For yaw-only trials and for carrying, the rig's tilting shaft has to be clamped by hand. A nylon thumb screw, M5 × 20 with a 20 mm head, presses up on a drum; you design what holds that screw.

Distances are from the shaft's axis and from the face of an upright plate behind which the drum turns. The drum is 20 mm in diameter and runs from 2 to 16 behind the face. The plate is 12 thick and has two M4 threads, 18 below the axis and 8 to each side of it. At the same height two posts leave 28 mm clear between them. Cables cross below, close to the plate: 35 under the axis at 20 to one side, and 54 under it in the middle.

The screw pushes with 300 N. Five a year; a laboratory bench, used by students.

A piece of 25 × 12 mm flat bar in 6061 already has the right section. It is sawn slightly long, its ends are faced to 18 mm, and it stands on end against the plate. The 25 mm width leaves 1.5 mm to each post. The 12 mm height puts its top 2 mm under the drum and its underside 24 mm below the axis, above the cables.

The thumb screw's thread runs through all 12 mm, at 12 mm from the plate. There the 20 mm head clears the plate by 2 mm, and the screw still meets the drum squarely.

Two 4.5 mm holes run lengthwise for M4 screws into the plate. The 300 N at 12 mm tries to tip the block about its lower edge, 6 mm from the screws: 300 × 12/6 = 600 N, or 300 N per screw, which M4 holds easily.

CAD program (CadQuery, mm):

```python
"""Lock block. Stands on the upright plate, and carries the thumb screw that clamps the tilting shaft.

z = 0 is the plate's face, and z runs away from it; y is upright, and the origin lies 18 below the shaft's axis.
"""

import cadquery as cq

CLEAR = {3: 3.4, 4: 4.5, 5: 5.5, 6: 6.6}  # clearance holes
LOCK_W = 25
LOCK_H = 12
LOCK_L = 18
LOCK_SCREWS = (-8, 8)
LOCK_REACH = 12  # the thumb screw stands so far from the plate's face, under the drum
THUMB_D = 5

block = (
    cq.Workplane("XY")
    .box(LOCK_W, LOCK_H, LOCK_L, centered=(True, True, False))
    .faces(">Z")
    .workplane(origin=(0, 0, 0))
    .pushPoints([(x, 0) for x in LOCK_SCREWS])
    .hole(CLEAR[4])
    .faces(">Y")
    .workplane(origin=(0, 0, LOCK_REACH))
    .hole(THUMB_D)
)

result = block
```
